Please draw the stiffener that runs in the hem of a rover's sail and keeps it spread. A folded tape holds it in the hem. The sail must come off the frame as one flat unit.

The frame has two 5 mm bows. With x along the hub axis from the middle and z up, their centres pass (0, 388) level; (±440, 280) falling 35° outward; (±581.5, 48) vertical; (±522, −90) sloping 50°; (±300, −184) sloping 8°; and (±25, −203) level. Cable ties pull the hem toward them. Keep about 8 mm free between bow and hem, whose tape adds 0.35 mm outside your part.

The ends meet at the bottom centre on a bonded rod, 2.8 mm thick and 40 long. The wind puts 37 N on the sail, shared by 16 ties. Keep it light, because it sits mostly above the axis and works against the pendulum. Ten a year, outdoors.

An oval rolled from tube suits both the weight and the joint. The 2.8 mm rod needs a 3 mm bore. With a 0.5 mm wall that makes a 4 mm tube, which has 68% of the stiffness of solid 4 mm rod at 44% of its weight. 7075-T6 lets such a thin section flex and spring back when the sail is handled.

The centre line runs 13 mm inside both bows, and rounds off the corner between them at each side. Taking off half the bow, half the tube and the tape leaves 13 − 2.5 − 2 − 0.35 = 8.15 mm free.

Everything lies in one plane and is made of tangent arcs and straights, so it can be rolled without a die. The ends stop 1 mm apart at the bottom centre, on a level stretch. They can be spread over the rod and bonded there.

CAD program (OpenSCAD, mm):

```openscad
// Sail hoop.

$fn = 96;

YOKE_X = 576;
BOW_INSET = 5.5;
// Stations along the rim: [x, z], slope
CROWN = [[0, 388], 0];
SHOULDER = [[440, 280], 35];
FLANK = [[YOKE_X + BOW_INSET, 48], 90];
BILGE = [[300, -184], 172];
KEEL = [[25, -203], 180];
FOOT_INSET = 10;
FOOT_Z = -13;
FOOT_SLOPE = 130;
FOOT_RUN = 100;
HOOP_INSET = 13;
HOOP_D = 4;
HOOP_WALL = 0.5;
OPENING = 1;
STEP = 6;  // longest facet along the hoop

function heading(slope) = [cos(slope), -sin(slope)];
function inward(slope) = [-sin(slope), -cos(slope)];

// The point so far along a station's heading, and that slope.
function node(place, along = 0) =
    [place[0] + heading(place[1]) * along, place[1]];

// Where two tangent arcs from one node to the next meet.
function joint(m, n) =
    let (
        t = heading(m[1]),
        u = heading(n[1]),
        chord = n[0] - m[0],
        spread = 2 * (1 - t * u),
        lead = chord * (t + u),
        leg = (sqrt(lead * lead + spread * (chord * chord)) - lead) / spread,
        a = m[0] + t * leg,
        b = n[0] - u * leg
    )
    [(a + b) / 2, atan2(a[1] - b[1], b[0] - a[0])];

// Wherever the heading changes, two tangent arcs lead from one node to the next.
function faired(nodes) = [
    nodes[0],
    for (i = [1 : len(nodes) - 1])
        each nodes[i][1] == nodes[i - 1][1]
            ? [nodes[i]]
            : [joint(nodes[i - 1], nodes[i]), nodes[i]]
];

// A line that is the same after half a turn about z.
function both_halves(half) = [
    for (i = [len(half) - 1 : -1 : 1])
        [[-half[i][0][0], half[i][0][1]], -half[i][1]],
    each half
];

// The sail's oval so far inside the bows, left open at the bottom.
function rim_nodes(inset, opening) =
    let (
        foot = [[YOKE_X + FOOT_INSET, FOOT_Z], FOOT_SLOPE],
        end = [[opening / 2, KEEL[0][1]], KEEL[1]],
        half = faired([CROWN, SHOULDER, FLANK, node(foot, FOOT_RUN), BILGE, KEEL, end])
    )
    both_halves([for (n = half) [n[0] + inward(n[1]) * inset, n[1]]]);

// Nodes close together along the arcs and straights.
function centre_line(nodes) = [
    for (i = [0 : len(nodes) - 2])
        let (
            p = nodes[i][0],
            slope = nodes[i][1],
            chord = norm(nodes[i + 1][0] - p),
            turn = nodes[i + 1][1] - slope,
            straight = abs(turn) < 1e-6,
            steps = straight ? 1 : ceil(chord / STEP)
        )
        for (j = [0 : steps - 1])
            let (part = turn * j / steps)
            j == 0
                ? nodes[i]
                : [p + heading(slope + part / 2) * chord * sin(part / 2) / sin(turn / 2),
                   slope + part],
    nodes[len(nodes) - 1]
];

module tube(line, diameter, wall) {
    n = $fn;
    last = len(line) - 1;
    radii = [diameter / 2, diameter / 2 - wall];

    points = [
        for (place = line)
            let (c = place[0], v = inward(place[1]))
            for (r = radii, i = [0 : n - 1])
                let (a = 360 * i / n)
                [c[0] + v[0] * r * cos(a), r * sin(a), c[1] + v[1] * r * cos(a)]
    ];

    // Each ring holds n outer points, then n inner points.
    faces = [
        for (k = [0 : last - 1], i = [0 : n - 1])
            let (a = 2 * n * k, b = a + 2 * n, j = (i + 1) % n)
            each [
                [a + i, b + i, b + j, a + j],
                [a + n + i, a + n + j, b + n + j, b + n + i]
            ],
        for (i = [0 : n - 1])
            let (e = 2 * n * last, j = (i + 1) % n)
            each [
                [n + i, i, j, n + j],
                [e + n + i, e + n + j, e + j, e + i]
            ]
    ];

    polyhedron(points = points, faces = faces, convexity = 6);
}

tube(centre_line(rim_nodes(HOOP_INSET, OPENING)), HOOP_D, HOOP_WALL);
```
